Inside an oil-filled transformer, one phase's lead bar ends 235 mm to the side of its bushing. A conductor for 577 A must join the two.

Datum: the middle of the lead bar's top edge, on its inner face; x points inward, y sideways toward the bushing, z up.
- Lead bar: 60 mm wide, with 13.5 mm holes for M12 bolts at z = -20 and -60.
- Bushing: an M20 stem at x = 91, y = 235. Its 40 mm collar faces down at z = 93, and a nut presses from below.
- After drying, the coils are tightened again, and the lead bar may shift 4 mm up or down.
- The next phase's joint fills the same plane from y = 232 to 360, up to z = 0. Keep at least 10 mm from it.
- The neutral conductor rises at x = 23, between y = 50 and 110. Keep 10 mm from it too.
- A short circuit brings 14.4 kA for 2 s.
- Oil reaches 100 °C. Yearly need: 300.

The sideways step of 235 mm is cut into the flat blank, so one fold is enough to reach the stem. The material is 4 mm copper, laser-cut 60 mm wide throughout and tinned for its contact faces. It carries 577 / 240 = 2.4 A/mm². A short circuit brings 60 A/mm², which warms it by 60² x 2 x 0.024 / 3.45 = 50 K in 2 s, from the oil's 100 °C to 150 °C.

From its lap on the lead bar the link rises and then runs sideways between z = 15 and 75. A straight run at the height of the lap would strike the next phase's joint; this one passes 15 mm above it. It stays in the plane of its lap, 19 mm from the neutral conductor.

Beyond that it rises again and folds inward under the stem's collar. The 21 mm hole has 26 mm of copper beyond its centre, so the 40 mm collar seats fully.

The two bolt holes in the lap are upright slots, 13.5 mm wide, with 4 mm of travel each way. They let the joint be tightened last, without strain on the bushing.

CAD program (build123d, mm):

```python
"""Phase link U. The brief's datum lies at x = -291, y = 0, z = 940 here; the axes point the same way."""

from build123d import *

BASE_H = 100
TANK_X, TANK_Y = 328, 503  # from the middle to the walls' outer faces
TRAY_T = 6
FLOOR_Z = BASE_H + TRAY_T
COVER_Z = 1090
CUSHION_T = 1
LV_X = -200
LV_PITCH = 155
LV_YS = [i * LV_PITCH for i in (-1, 0, 1, 2)]  # the bushings' stems: the neutral, then phases U, V and W
LV_INNER_END = -36
LV_SHOULDER_H = 20
LV_LINK_Z = LV_INNER_END - CUSHION_T - LV_SHOULDER_H
PAD_HOLE, PAD_END, PAD_PITCH = 13.5, 20, 40  # the lap's bolt holes: width, distance from the bar's end, and pitch
BUILD = 55
BAND_T = 1
INNER_WINDOW = 150
LEG = BUILD + BAND_T
COIL_PITCH = INNER_WINDOW + 2 * LEG
COIL_YS = [i * COIL_PITCH for i in (-1, 0, 1)]
FOOT_H = 40
FOOT_PAD_FITTED = 8
FRAME_T = 5
COIL_H = 460
BEARER_H = 16
BEAM_H = 78
FRAME_Z = FLOOR_Z + FOOT_PAD_FITTED + FOOT_H
FRAME_H = COIL_H + 2 * (BEARER_H + BEAM_H + FRAME_T)
MIDDLE_Z = FRAME_Z + FRAME_H / 2
COIL_TOP = MIDDLE_Z + COIL_H / 2
TAKE_UP = 4  # the slots leave so much each way: the coils are tightened again after drying, and this joint last
BOBBIN_PLAY = 3
BOBBIN_T = 4
BAR_W, BAR_T = 60, 4
EYE_Y = LEG + BAND_T + BOBBIN_PLAY + BOBBIN_T
EYE_R = 7
BAR_Y = EYE_Y - EYE_R - BAR_W / 2  # start and finish bar are staggered by so much each way, and a spanner reaches the bolts of both
START_YS, FINISH_YS = ([y + s * BAR_Y for y in COIL_YS] for s in (-1, 1))
START_TOP = 900
FINISH_X = 293
FINISH_TOP = 940
LINK_GAP = 15
LINK_BOLT_ZS, STAR_BOLT_ZS = ([top - PAD_END - i * PAD_PITCH for i in (0, 1)] for top in (FINISH_TOP, START_TOP))
CUT = Mode.SUBTRACT


class Bevel(float):
    """The size of a chamfer, in the place of a corner's radius."""


def outline(points, plane=Plane.XY):
    """A closed outline through (u, v), or (u, v, size) where the corner is rounded or chamfered."""
    with BuildSketch(plane) as s:
        Polygon(*[p[:2] for p in points], align=None)
        for u, v, size in (p for p in points if len(p) == 3):
            (chamfer if isinstance(size, Bevel) else fillet)(s.vertices().sort_by_distance((u, v, 0))[0], float(size))
    return s.sketch


def folded(line, t, radius, plane):
    """The section of sheet of thickness t along its middle line, bent with that inside radius."""
    ways = [(Vector(b) - Vector(a)).normalized() for a, b in zip(line, line[1:])]
    left, right = [], []
    for point, a, b in zip(line, ways[:1] + ways, ways + ways[-1:]):
        out = Vector(-a.Y - b.Y, a.X + b.X) * (t / 2 / (1 + a.dot(b)))
        turn = a.cross(b).Z
        for side, edge in ((1, left), (-1, right)):
            p = Vector(point) + out * side
            edge.append((p.X, p.Y) if abs(turn) < 1e-9 else (p.X, p.Y, radius if turn * side > 0 else radius + t))
    return outline(left + right[::-1], plane)


def lap_holes(riser, heights, take_up=0, ys=(0,)):
    with BuildSketch(Plane.YZ.offset(-riser)) as s:  # bar end 60
        with Locations(*[(y, z) for y in ys for z in heights]):
            if take_up:
                SlotCenterToCenter(2 * take_up, PAD_HOLE, rotation=90)
            else:
                Circle(PAD_HOLE / 2)
    return s.sketch


def stem_link(riser, blank, stem_y):
    """Cut to that (y, z) outline, it laps a lead bar's inner face and folds over to a bushing's stem."""
    x, z = BAR_T - riser, COVER_Z + LV_LINK_Z - BAR_T / 2
    with BuildPart() as p:
        extrude(folded([(x, COIL_TOP), (x, z), (LV_X + 26, z)], BAR_T, BAR_T, Plane.XZ), TANK_Y, both=True)
        extrude(outline(blank, Plane.YZ), TANK_X, both=True, mode=Mode.INTERSECT)
        with Locations((LV_X, stem_y, z)):
            Cylinder(10.5, 2 * BAR_T, mode=CUT)
    return p.part


phase = 0
band_z = FINISH_TOP + LINK_GAP

shift, half = LV_YS[phase + 1] - FINISH_YS[phase], BAR_W / 2
foot = LINK_BOLT_ZS[-1] - PAD_END
blank = [(-half, foot), (half, foot), (half, band_z, 5), (shift + half, band_z, 10), (shift + half, COVER_Z),
         (shift - half, COVER_Z), (shift - half, band_z + BAR_W, 5), (-half, band_z + BAR_W, 10)]
with BuildPart() as p:
    add(stem_link(FINISH_X, blank, shift))
    extrude(lap_holes(FINISH_X, LINK_BOLT_ZS, TAKE_UP), 2 * BAR_T, both=True, mode=CUT)

result = p.part
```
